Please design the bridge between a robot's two shoulder brackets. It carries the neck. The neck's axis is the datum, x to the sides, y to the rear.

- The brackets have level lips, from about x = ±98 to ±123, with M5 threads at (±111.5, ±20).
- The neck's bearing housing is 45 mm across and passes through. Its flange lies on top, with four M4 threads on a 56 mm circle.
- A plastic collar is screwed on from below at (±38, 0), with 3.5 mm tapping screws.
- A servo holder hangs underneath at (-45, -40) and (29, -40), with the same screws from above.
- The torso covers need M4 threads at (±56, ±22). Their insides leave y = -58 to +62 free.

A 50 N push acts on the head, 218 mm above. Forty a year, indoors.

Every neighbour meets this piece on one level, so it can be a flat plate: 3 mm aluminium 5052-H32, laser cut.

A push on the head twists the plate between the brackets. The moment is 50 x 0.218 = 10.9 N m, or 5.5 N m a side. The ends are 60 mm wide, which gives 3 x 5,450/(60 x 9) = 30 MPa in shear. That is low for this alloy. The head's top moves by an estimated 5 to 6 mm, which is acceptable for a greeter.

The middle is wider than the ends. It runs forward to y = -49, where it carries the servo holder with 9 mm beyond the screws, and back to y = 43.

The housing centres in a 45.2 mm hole. The torso covers' threads are self-clinching nuts, because their screws come from above and nobody can reach underneath once the covers are on. The other screws pass through plain holes.

CAD program (CadQuery, mm):

```python
"""Neck deck. Ties the two shoulder brackets (the cheeks) together and carries the whole neck drive."""

import math
import cadquery as cq

CLEAR = {3: 3.4, 4: 4.5, 5: 5.5, 6: 6.6, 8: 9, 10: 10.5}  # clearance holes
CLINCH_HOLE = {4: 5.4, 5: 6.4, 6: 8.7}
PLATE_T = 3  # plate of drives and frame
TORSO_SCREWS = (112, 44)
CHEEK_W = 66
CHEEK_LIP = 123
DECK_SCREWS = (223, 40)
COLLAR_SCREW_R = 38
HOUSING_D = 45
HOUSING_PCD = 56
NECK_M = 1
NECK_TEETH = 40
SERVO_Y = -NECK_M * NECK_TEETH
SERVO_LEGS = (-45, 29)


def sin(degrees):
    return math.sin(math.radians(degrees))


def cos(degrees):
    return math.cos(math.radians(degrees))


def grid(wide, deep, x=0, y=0):
    """Four points on a rectangle about (x, y)."""
    return [(x + i * wide / 2, y + j * deep / 2) for i in (-1, 1) for j in (-1, 1)]


def ring(diameter, count=4, start=45):
    """Points on a bolt circle."""
    return [(diameter / 2 * cos(start + 360 * k / count), diameter / 2 * sin(start + 360 * k / count)) for k in range(count)]


COLLAR_SCREWS = ring(2 * COLLAR_SCREW_R, 2, 0)
SERVO_FEET = [(x, SERVO_Y) for x in SERVO_LEGS]

reach, lip = CHEEK_LIP - 2, CHEEK_W / 2 - 3
deck = (
    cq.Workplane("XY")
    .polyline([(-reach, -lip), (-68, -lip), (-52, -49), (52, -49), (68, -lip), (reach, -lip), (reach, lip), (68, lip), (40, 43), (-40, 43), (-68, lip), (-reach, lip)])
    .close()
    .extrude(PLATE_T)
    .edges("|Z")
    .fillet(6)
)
for places, d in (([(0, 0)], HOUSING_D + 0.2), (ring(HOUSING_PCD), CLEAR[4]), (grid(*DECK_SCREWS), CLEAR[5]), (grid(*TORSO_SCREWS), CLINCH_HOLE[4]), (COLLAR_SCREWS + SERVO_FEET, 3.8)):
    deck = deck.pushPoints(places).circle(d / 2).cutThruAll()

result = deck
```
